- Job: close the front of a cylindrical battery pod for an underwater drone, carry its electrical socket and let the pod be latched. 40 a year.
- Datum: the wall that the pod's front rests against. The pod slides in a 91 mm bore.
- Pod tube: aluminium, 90 mm outside, mouth 16 mm from the datum. From the mouth inward: a lead-in that narrows from 87.6 mm to 86.4 mm over 1.5 mm, bore 86.4 mm to 10 mm deep, thread M86 x 1.5 to 24.5 mm, then 84.4 mm to 26 mm and 86.4 mm beyond.
- Socket: M12 stem 20 mm long, with an O-ring under its hexagon outside and a 6 mm nut inside.
- Battery: 72 mm across, 830 g. Its front end lies 33 mm from the datum and must be held central.
- Latch: an M5 screw, 8 mm from the datum, whose tip comes to 41 mm from the pod's axis. It mustn't push the pod sideways.
- Sea pressure of 10 bar outside; up to 0.7 bar inside.

Everything here is round, so the cap is turned in two chuckings. Acetal doesn't corrode, insulates the socket and is about half as heavy as aluminium.

The sea pushes the cap onto the tube with 5.9 kN. The shoulder bears this on about 335 mm², or 18 MPa, which acetal carries. The end wall is 12 mm thick over a 66 mm hollow: 1.26 × (33/12)² = 9.5 MPa, about twice that round the socket's hole. It also leaves 8 mm of the socket's stem for its 6 mm nut.

The O-ring sits between shoulder and thread, so it never crosses the tube's thread. Its groove squeezes a 2.5 mm cord to 1.9 mm.

At the spigot's tip a 72.4 mm recess, 6 mm deep, centres the battery and stops it.

The latch groove is 6 mm wide and 5 mm deep, cut into the rim of the solid end wall. The M5 tip enters by 4 mm and stays 1 mm off the floor. As the groove runs all round, the pod can be latched at any turn.

The part in CadQuery (millimetres):

```python
"""Pod front cap. Its shoulder lies on z = 0 and the brief's datum on z = -16; z runs into the pod. The latch screw enters its groove."""

import cadquery as cq

SIDES = (-1, 1)  # the latch groove's two walls
GROOVE_W = 3.4
GROOVE_DEEP = 1.9
CELL_D = 90
CELL_THREAD = 86
FRONT_CAP_L = 16
SPIGOT_GROOVE, SPIGOT_RELIEF, SPIGOT_THREAD, SPIGOT_L = 3, 9, 12, 23
SEAL_OVER = 0.4
PACK_D = 72
PACK_SEAT = 6
CAP_BORE = 66
PLUG_HOLE = 12.2
LATCH_AT, LATCH_W, LATCH_DEEP = 8, 6, 5  # the latch screw tightens on its collar, and its tip stays clear of the groove's floor


def turned(points):
    """The solid of a profile of radius, z."""
    return cq.Workplane("XZ").polyline(points).close().revolve(360, (0, 0, 0), (0, 1, 0))


def spigot(thread, z, way):
    """Radius and z of a screwed spigot, from its shoulder at z to its tip. The O-ring lies behind the thread, and never passes the tube's."""
    bore, relief = (thread + SEAL_OVER) / 2, thread / 2 - 1.1
    r, root = bore - 0.05, bore - GROOVE_DEEP
    steps = [(r, 0), (r, SPIGOT_GROOVE), (root, SPIGOT_GROOVE), (root, SPIGOT_GROOVE + GROOVE_W), (r, SPIGOT_GROOVE + GROOVE_W), (r, SPIGOT_RELIEF), (relief, SPIGOT_RELIEF),
             (relief, SPIGOT_THREAD), (thread / 2, SPIGOT_THREAD), (thread / 2, SPIGOT_L - 1), (thread / 2 - 1, SPIGOT_L)]
    return [(radius, z + way * along) for radius, along in steps]


FRONT_FLOOR = 12 - FRONT_CAP_L
CAP_NOSE = [(CELL_D / 2 - 1.5, -FRONT_CAP_L), (CELL_D / 2, 1.5 - FRONT_CAP_L)]
LATCH_GROOVE = [LATCH_AT - FRONT_CAP_L + s * LATCH_W / 2 for s in SIDES]


def cap_hollow(floor):
    """From the spigot's tip: the seat of the cell pack, and the room behind it."""
    return [(PACK_D / 2 + 0.2, SPIGOT_L), (PACK_D / 2 + 0.2, SPIGOT_L - PACK_SEAT), (CAP_BORE / 2, SPIGOT_L - PACK_SEAT), (CAP_BORE / 2, floor)]


r, (z0, z1) = CELL_D / 2, LATCH_GROOVE
latch = [(r, z0), (r - LATCH_DEEP, z0), (r - LATCH_DEEP, z1), (r, z1)]
cap = turned([(PLUG_HOLE / 2, -FRONT_CAP_L), *CAP_NOSE, *latch, (r, 0), *spigot(CELL_THREAD, 0, 1), *cap_hollow(FRONT_FLOOR), (PLUG_HOLE / 2, FRONT_FLOOR)])

result = cap
```
